In a hand-closed circuit breaker, a catch on the handle lifts a bar by its lift pin, and also pushes that pin to the right. A fixed block must take the side push while the pin slides up it.

Datum: the pin's axis at rest, x right, z up; depths run forward from the mechanism plate.
- The pin is 10 mm in diameter and rises 23 mm. It is plain from 12 to 20.2 mm deep, where a 12 mm collar begins.
- The bar resists with 560 N. At the top the catch pushes along a line that rises 16.5 mm over 26 mm, so the side push is 560 × 26 / 16.5 = 880 N.
- The plate is 3 mm thick, with 9 mm holes at x 14, z 4 and 22.
- The block's sideways position sets the handle angle at which the latch closes, and must be adjustable by 0.5 mm each way.
- An 8 mm post stands at x 17.5, z -8.5.
- Yearly need: 4,000.

A plain rectangular block does this job: 17.8 mm wide, 34 mm high and 20 mm deep, sawn from bright flat bar, with two M8 threads. Bolts from behind pass through the plate's 9 mm holes, whose 0.5 mm of play each way is the adjustment.

The height covers the pin's whole 23 mm of travel, and the lower end stays 0.5 mm above the post. The depth ends 0.2 mm short of the pin's collar, which would otherwise foul the block.

The push acts about 16 mm in front of the plate and tries to tip the block with 880 N × 16 mm = 14 N m. Over half the width, 8.9 mm, that is 1.6 kN, nearly all of it on the upper bolt at full stroke. An M8 bolt holds that easily.

A round pin on a flat face touches along a line only 7.4 mm long. The pressure there is √(119 N/mm × 115,000 / (π × 5)), about 0.9 GPa. That calls for 42CrMo4 hardened to 42 HRC, with the sliding face ground afterwards.

The part in build123d (millimetres):

```python
"""Thrust block. The lift pin slides up its left face, which takes the closing catch's side thrust. It is shifted in the plate's 9 mm holes until the latch closes just after the first click of the pawl that keeps the handle from running back, then clamped.

Drawn about the middle of its back, with x right, y up and z forward from the plate; the pin's axis at rest lies at x -13.95, y -13. LIFT_PIN_AT and THRUST_AT count from the whole breaker's origin.
"""

from build123d import *

def seen_from(origin, point):
    return (point[0] - origin[0], point[1] - origin[1])


SIDES = (-1, 1)
RUN = 0.05
LIFT_PIN_D = 10
LIFT_PIN_AT = (19.5, 269.5)
THRUST_SIZE, THRUST_BOLT_PITCH = (17.8, 34, 20), 18
THRUST_AT = (LIFT_PIN_AT[0] + LIFT_PIN_D / 2 + RUN + THRUST_SIZE[0] / 2, 282.5)


def holes(diameter, *points):
    with Locations(*points):
        Circle(diameter / 2, mode=Mode.SUBTRACT)


THRUST_BOLTS = [(THRUST_AT[0], THRUST_AT[1] + s * THRUST_BOLT_PITCH / 2) for s in SIDES]

width, height, depth = THRUST_SIZE
with BuildPart() as thrust:
    with BuildSketch():
        Rectangle(width, height)
        holes(8, *[seen_from(THRUST_AT, bolt) for bolt in THRUST_BOLTS])
    extrude(amount=depth)

result = thrust.part
```
